We need the piece that tells a slotted optical switch when a carriage is home; 1,800 a year. Sideways sizes are from the belt's centreline, heights from the rail's seat.

- Carriage end face: 16 to 24 high, with M3 threads at 9 and 15 mm sideways, both 20 high.
- Switch: its slot is 5 mm wide, centred at 21.5 mm sideways, and open upward from 9 to 16 high.
- At the end stop the switch's middle is 11 mm beyond the carriage's face and its body starts at 8 mm. The carriage may overrun by 5 mm.
- The switch should trip about 2 mm before the end stop.
- A rail runs under the path, 24 mm sideways, 15 wide and 10 high.
- On the belt's centreline, two of the three axes have the idler's screw heads under the path, 9 wide and up to 13 high; the third has the pulley's bracket, 14.6 wide and 10 high.
- There is no load beyond the carriage's jolts, in light oil mist.

An angle of 1 mm DC01 does this: one leg on the carriage's end, the other as the blade. It is laser-cut and bent once, so no tool is needed, and zinc keeps rust off.

The blade stands in the middle of the slot with 2 mm on each side. It reaches 13 mm past the carriage's face, so its tip passes the switch's middle 2 mm before the end stop. Its lower edge is at 11, which clears the rail by 1 mm and still dips 5 mm into the slot.

The mounting leg is 1 mm thick, so 7 mm remain to the switch's body at the end stop, more than the 5 mm of overrun. It starts 5.5 mm sideways, which passes the idler's screw heads by 1 mm, and its lower edge passes over the pulley's bracket by 1 mm. The two holes are 3.4 mm, and the bend starts far enough from them for the screw heads to lie flat.

The part in CadQuery (millimetres):

```python
"""Home flag. x runs along the travel from the carriage's middle, so the carriage's end face is at -55; y is sideways from the belt's centreline, z up from the rail's seat."""

import cadquery as cq

CLEARANCE = {3: 3.4, 4: 4.5, 5: 5.5, 6: 6.6}
BLOCK_TOP = 16
CARRIAGE_L, CARRIAGE_T = 110, 8
CARRIAGE_TOP = BLOCK_TOP + CARRIAGE_T
SWITCH_B = 21.5
SWITCH_A = 11
FLAG_T, FLAG_BOTTOM, FLAG_REACH, FLAG_SCREW_B = 1, 11, SWITCH_A + 2, (9, 15)

FLAG_SCREWS = [(b, BLOCK_TOP + CARRIAGE_T / 2) for b in FLAG_SCREW_B]

face = -CARRIAGE_L / 2
start = FLAG_SCREW_B[0] - 3.5
tip = face - FLAG_REACH
outside, inside = SWITCH_B + FLAG_T / 2, SWITCH_B - FLAG_T / 2

# Sheet bent at an inside radius of one thickness
flag = (
    cq.Workplane("XY", origin=(0, 0, FLAG_BOTTOM))
    .polyline([
        (face, start),
        (face, outside),
        (tip, outside),
        (tip, inside),
        (face - FLAG_T, inside),
        (face - FLAG_T, start),
    ])
    .close()
    .extrude(CARRIAGE_TOP - FLAG_BOTTOM)
)
flag = flag.edges("|Z").edges(cq.selectors.NearestToPointSelector((face - FLAG_T, inside, (FLAG_BOTTOM + CARRIAGE_TOP) / 2))).fillet(FLAG_T)
flag = flag.edges("|Z").edges(cq.selectors.NearestToPointSelector((face, outside, (FLAG_BOTTOM + CARRIAGE_TOP) / 2))).fillet(2 * FLAG_T)

screw_holes = (
    cq.Workplane("YZ", origin=(face, 0, 0))
    .pushPoints(FLAG_SCREWS)
    .circle(CLEARANCE[3] / 2)
    .extrude(-FLAG_T)
)

result = flag.cut(screw_holes)
```
